The outer cover of a thigh panel hides the seams of a 50 mm webbing loop, which runs 104 mm down from the panel's top edge at 5 degrees to its axis, and of two 38 mm thigh straps, centred 45 and 112 mm below that edge. It also carries three rows of 25 mm tape, centred 33, 67 and 114 mm below the edge, and an edge tape will cover 3.5 mm of its border, except along 52 mm in the middle of the top edge, where the loop leaves. The pull of the straps passes behind it, it is scuffed against shelves and seats, and 600 are needed a year.

Scuffing, not pull, governs this piece, so I choose heavy nylon cloth, 1 mm thick.

On the panel's middle line, the lower strap ends 112 + 19 = 131 mm below the top. A height of 138 mm covers it and leaves 7 mm below, enough for the 3.5 mm edge tape. For the width, the slanted loop reaches about 25 + 104 x sin 5 = 34 mm from the middle. At 86 mm wide, the face has 39.5 mm clear on each side inside the edge tape.

The corners have a radius of 3 mm, so that the tape can turn them. The face is plain, with no slots: the tape rows are stitched onto it before it closes the panel. It is cut by laser, which seals the edge against fraying until it is bound. The 52 mm where the loop leaves are never bound, and a sealed edge alone can wear open there; so the cloth must have a polyurethane coating on its back, which holds the threads.

CAD program (build123d, mm):

```python
"""Panel face. It carries the loop rows, and is sewn on round its edge only: no load seam crosses them."""

from build123d import *

CLOTH_T = 1  # cloth, narrow webbing and heavy tape
PANEL_W = 86
PANEL_H = 138
PANEL_R = 3


def parted(solids, plane):
    """The solids behind a plane and those ahead of it."""
    bits = [bit for solid in solids for bit in Compound(solid.split(plane, Keep.ALL)).solids()]
    ahead = [plane.to_local_coords(bit.center()).Z > 0 for bit in bits]
    return [b for b, a in zip(bits, ahead) if not a], [b for b, a in zip(bits, ahead) if a]


def bent(solid, fold):
    """What lies within a fold, bent: a revolve where its section is even, else a loft through its sections."""
    box = solid.moved(fold.line.inverse()).bounding_box()
    count = 4 + round(box.size.X / 8)
    depths = [box.min.X + box.size.X * k / count for k in range(count + 1)]
    cuts = [solid.intersect(Face.make_rect(2000, 2000, fold.plane(depth))).faces()[0] for depth in depths]
    if all(abs(cut.area - cuts[0].area) + abs((cut.center() - cuts[0].center()).dot(fold.plane(0).x_dir)) < 1e-4 for cut in cuts):
        axis = Axis.Y.located(fold.before * fold.line * Pos(Z=fold.rise))
        turn = fold.angle * box.size.X / fold.width
        return Solid.revolve(cuts[0].moved(fold.carry(depths[0])), abs(turn), axis.reverse() if turn > 0 else axis)
    return Solid.make_loft([cut.outer_wire().moved(fold.carry(depth)) for cut, depth in zip(cuts, depths)])


def worn(blank, *courses):
    """A flat blank laid along its courses. The result remembers them for the cutting room."""
    base, laid = blank.solids(), []
    for course in courses:
        base, rest = parted(base, course.folds[0].plane(0))
        for fold in course.folds:
            straight, rest = parted(rest, fold.plane(0))
            within, rest = parted(rest, fold.plane(fold.width))
            laid += [bit.moved(fold.before) for bit in straight] + [bent(bit, fold) for bit in within]
        laid += [bit.moved(course.last) for bit in rest]
    first, *others = base + laid
    whole = first.fuse(*others, tol=1e-3) if others else first
    piece = Part(whole.solids())
    piece.blank, piece.courses = blank, courses
    return piece


def panel_layer(inset, floor, thickness):
    with BuildPart() as layer:
        with BuildSketch(Plane.XY.offset(floor)):
            with Locations((PANEL_H / 2, 0)):
                RectangleRounded(PANEL_H - 2 * inset, PANEL_W - 2 * inset, max(PANEL_R - inset, 1))
        extrude(amount=thickness)
    return layer.part


result = worn(panel_layer(0, -CLOTH_T, CLOTH_T))
```
